A small cable chain feeds the heated bed of a 3D printer as it rises and sinks. Its fixed end stands upright behind the bed and needs a support on a frame rail.

Measured from the rail's slot, at the chain's middle; y to the rear, z up:
- The rail's front face is y = 0. It is 20 mm high, with a slot for M4 nuts at z = 0.
- The chain's end link is 26 mm wide. Its back lies at y = -29, and its two 3.2 mm screw holes at x = ±5.8, z = 24.
- Cables enter the link from below, so the space under it must stay open.
- The chamber's floor is at z = -10.
- Load: 10 N in any direction, for the chain's weight and a snag.
- The air is at 70 °C. 20 are needed each year.

The support has to reach 29 mm forward and 24 mm up from the rail, and leave the cables' way free below. A slanted arm does that in one printed ABS piece.

It is 26 mm wide, like the link. Its foot is 6 mm thick under two M4 screws, at x = ±8 and z = 0, and ends 2 mm above the floor. The arm rises from there to a flat face, 14 mm high, with two 2.3 mm pilot holes 9 mm deep for tapping screws.

The arm's upper side slopes at exactly 45°. Printed with its back on the machine's bed, the piece then needs no supports. At the root the arm is 8.5 mm thick. In the worst direction 10 N has a lever of 30 mm and bends it with 10 × 30 / (26 × 8.5² / 6) = 1 MPa, little even for warm ABS.

One screw would be enough against tipping: the worst pull at the link's face acts 43 mm from the foot's lower edge, so the two together carry 10 × 43 / 8 = 54 N.

It would not be enough against a snag to the side. That acts 24 mm above the slot and would turn the foot about a single screw with 10 × 24 = 240 N mm, which only friction would hold. With a friction of 0.2 at a mean radius of 7 mm, the screw would have to keep a clamping force of 240 / (0.2 × 7) = 170 N. That is over 7 MPa under its head, and ABS at 70 °C creeps away from it. So there are two screws, 16 mm apart, which take the turn with 240 / 16 = 15 N each. Only friction keeps the foot from sliding along the slot, but for that 10 / 0.2 / 2 = 25 N at each screw is enough, about 1 MPa under its head.

The model, in OpenSCAD:

```openscad
// Chain foot. Origin on the rear deck rail's inner slot.

$fn = 96;
eps = 0.01;

SIDES = [-1, 1];
CLEAR_4 = 4.5;  // clearance hole of an M4 screw
PILOT = 2.3;  // pilot hole of a 2.9 tapping screw
PROFILE = 20;
OUTER = 300;  // half the frame's width and depth
INNER = OUTER - PROFILE;
DECK_Z = 203;
FLANGE = 6;  // what a frame screw clamps
SMALL_LINK = [26, 12, 26];  // pitch, height, width
SMALL_LINK_SCREWS = 5.8;
CHAIN_FOOT_SCREWS = 8;  // to either side: a single screw would let a snag turn the foot
Z_CHAIN_START = [245, 214];  // y, z
Z_CHAIN_ROOT = Z_CHAIN_START + [0, SMALL_LINK[0] / 2];  // middle of the first link, which points up

face = Z_CHAIN_ROOT[0] + SMALL_LINK[1] / 2 - INNER;
z = Z_CHAIN_ROOT[1] - DECK_Z;
half = SMALL_LINK[2] / 2;

// A hole from point along y; way is 1 or -1.
module bore(point, way, d, depth) {
    translate(point)
        rotate([-90 * way, 0, 0])
            translate([0, 0, -eps])
                cylinder(d = d, h = depth + eps);
}

module foot() {
    difference() {
        translate([-half, 0, 0])
            rotate([90, 0, 90])
                linear_extrude(2 * half)
                    polygon([
                        [0, -8],
                        [0, 12],
                        [face + 10, z + 7],
                        [face, z + 7],
                        [face, z - 7],
                        [-FLANGE, 6],
                        [-FLANGE, -8]
                    ]);

        for (s = SIDES) {
            bore([s * CHAIN_FOOT_SCREWS, 0, 0], -1, CLEAR_4, FLANGE + eps);
            bore([s * SMALL_LINK_SCREWS, face, z], 1, PILOT, 9);
        }
    }
}

foot();
```
